The round extract collar on a gas cabinet's roof holds a damper that is set by hand and must then stay put, and this part, standing on the collar's outside, gives the damper's lever a face to be clamped against and limits its turn to 90°. Measured from the collar's axis (outside diameter 101.6 mm, 2 mm steel wall), the lever's outer face lies at 75 mm, the shaft's M6 neck runs on to 99 mm for a washer and wing nut, and a 4 mm pin, 18 mm from the shaft's axis, stands 12 mm out of the lever, whose tip sweeps a radius of 24 mm. Lever and pin, 16 mm long together, go in after the collar is finished; the part must stay within 60 mm of the shaft's height, works indoors at 10 to 40 °C, and is needed 200 times a year.

The part needs a flat face at 75 mm, a track for the pin, and a way in for the lever. A U of 2 mm steel sheet does all three: hole and slot are laser-cut flat, then two bends make the arms.

The face stands 24.2 mm off the collar. The 16 mm of lever and pin therefore fits behind it, coming in from below between the arms, and the pin then moves out through the slot. The arms are 56 mm apart inside, which clears the lever's tip by 4 mm on each side.

The slot is 5 mm wide on an 18 mm radius, and its ends stop the 4 mm pin exactly 90° apart. It stays 5.5 mm from the bend, so folding doesn't distort it. The neck passes through a 6.6 mm hole.

The arms are cut square and welded to the collar. Their inner edges touch it, and the 1.4 mm gap left at the outer edges takes the weld. Powder coating follows.

The model, in FreeCAD:

```python
"""Lock bracket."""

import math
import FreeCAD as App
import Part
from FreeCAD import Vector

THIN = 2  # sheet of the lock bracket
CLEAR = {4: 4.5, 5: 5.5, 6: 6.6, 8: 9}
COLLAR_D = 101.6
LOCK_X = 77
LOCK_W = 60
LOCK_H = 50
LEVER_R = 18
LEVER_PIN = 4
LOCK_SLOT = 5

y = LOCK_W / 2
root = math.sqrt((COLLAR_D / 2) ** 2 - (y - THIN) ** 2)


def block(inset, radius):
    """Block from the root to the front, with its two upright front edges rounded."""
    box = Part.makeBox(LOCK_X - inset - root, LOCK_W - 2 * inset, LOCK_H,
                       Vector(root, -y + inset, -LOCK_H / 2))
    front = [e for e in box.Edges
             if e.BoundBox.ZLength > LOCK_H / 2 and e.CenterOfMass.x > root + 1]
    return box.makeFillet(radius, front)


def on_front(r, angle):
    """Point on the front face, by radius and angle round the lock's axis."""
    return Vector(LOCK_X, r * math.cos(angle), r * math.sin(angle))


# Bent sheet
bracket = block(0, 2 * THIN).cut(block(THIN, THIN))

# Lock hole
hole = Part.makeCylinder(CLEAR[6] / 2, THIN, Vector(LOCK_X, 0, 0), Vector(-1, 0, 0))

# Lever slot
short = (LOCK_SLOT - LEVER_PIN) / 2 / LEVER_R  # the slot's ends stop the lever's pin
start = short
end = math.pi / 2 - short
middle = math.pi / 4
inner = LEVER_R - LOCK_SLOT / 2
outer = LEVER_R + LOCK_SLOT / 2
start_tip = on_front(LEVER_R, start) + Vector(0, math.sin(start), -math.cos(start)) * (LOCK_SLOT / 2)
end_tip = on_front(LEVER_R, end) + Vector(0, -math.sin(end), math.cos(end)) * (LOCK_SLOT / 2)
quadrant = Part.Wire([
    Part.Arc(on_front(outer, start), on_front(outer, middle), on_front(outer, end)).toShape(),
    Part.Arc(on_front(outer, end), end_tip, on_front(inner, end)).toShape(),
    Part.Arc(on_front(inner, end), on_front(inner, middle), on_front(inner, start)).toShape(),
    Part.Arc(on_front(inner, start), start_tip, on_front(outer, start)).toShape(),
])
slot = Part.Face(quadrant).extrude(Vector(-THIN, 0, 0))

result = bracket.cut(hole).cut(slot).removeSplitter()
Part.show(result)
```
